- At the front of a gantry router, each side wall ends in bare steel at chest height, where the operator loads parts. This part covers it.
- Datum: the wall's front face, and the floor.
- An end plate, 246 mm wide and 15 thick, stands on that face from 970 to 1,370. A folding rail cover ends behind it, up to 1,365.
- A brace crosses the wall's front below. Its top is at 872, and its screw heads stand 77 out.
- Two flat side sheets, 2 thick, close the ends of this part. They are screwed to the edges of the end plate and bring the whole to the wall's width of 250.
- Knocks from parts and people; dust.
- 60 a year.

People brush past this corner, so it gets a smooth box with no screws on its front. One strip of 2 mm DC01 forms floor, front, bevel and roof. It is laser-cut, given three bends, and powder-coated after the side sheets are welded on.

The strip is 246 mm wide, as wide as the end plate, so the side sheets lie flat against the plate's edges. It runs from 875 to 1,385 mm above the floor: 3 mm over the brace and 15 mm over the end plate. At 100 mm deep it stands 23 mm further out than the brace's screws.

A 25 mm bevel replaces the upper front corner, which would otherwise be a square edge at chest height. The back is open, because the wall and the end plate close nearly all of it up to 1,370 mm. The roof's underside is at 1,383, so a slit 13 mm high and 246 long stays open above the plate and lets dust in. A strip of soft foam, 15 mm square and 246 long, must be stuck along the plate's top edge before the cap goes on. Below the plate the wall's front is a tube with corners rounded to 12 mm, so from 875 to 970 a gap about 4 mm wide also stays open behind each side sheet. It must be filled with sealant once the cap is screwed on.

The part in FreeCAD (millimetres):

```python
"""Wall cap: x points out from the wall's front face, y up from the cap's underside (875 above the floor), z across the wall."""

import FreeCAD as App
import Part
from FreeCAD import Vector

SHEET = 2
WALL = 250
END_PLATE_W = WALL - 2 * SHEET
CAP_Z, CAP_TOP, CAP_DEPTH, CAP_BEVEL = 875, 1385, 100, 25


def fold(points, length, thickness=SHEET):
    """Bent sheet: points are the corners of its outside, turning left."""
    outer = [Vector(x, y, 0) for x, y in points]
    normals = [Vector(0, 0, 1).cross(b - a).normalize() for a, b in zip(outer, outer[1:])]
    inner = [p + (m + n) * (thickness / (1 + m.dot(n))) for p, m, n in zip(outer, normals[:1] + normals, normals + normals[-1:])]
    profile = Part.Face(Part.makePolygon(outer + inner[::-1] + outer[:1]))
    sheet = profile.extrude(Vector(0, 0, length))
    for corners, radius in ((outer, 2 * thickness), (inner, thickness)):
        middles = [corner + Vector(0, 0, length / 2) for corner in corners[1:-1]]
        edges = [e for e in sheet.Edges if any(e.CenterOfMass.distanceToPoint(m) < 0.01 for m in middles)]
        sheet = sheet.makeFillet(radius, edges)
    return sheet


height = CAP_TOP - CAP_Z
cap = fold([(0, 0), (CAP_DEPTH, 0), (CAP_DEPTH, height - CAP_BEVEL), (CAP_DEPTH - CAP_BEVEL, height), (0, height)], END_PLATE_W)

result = cap
Part.show(result)
```
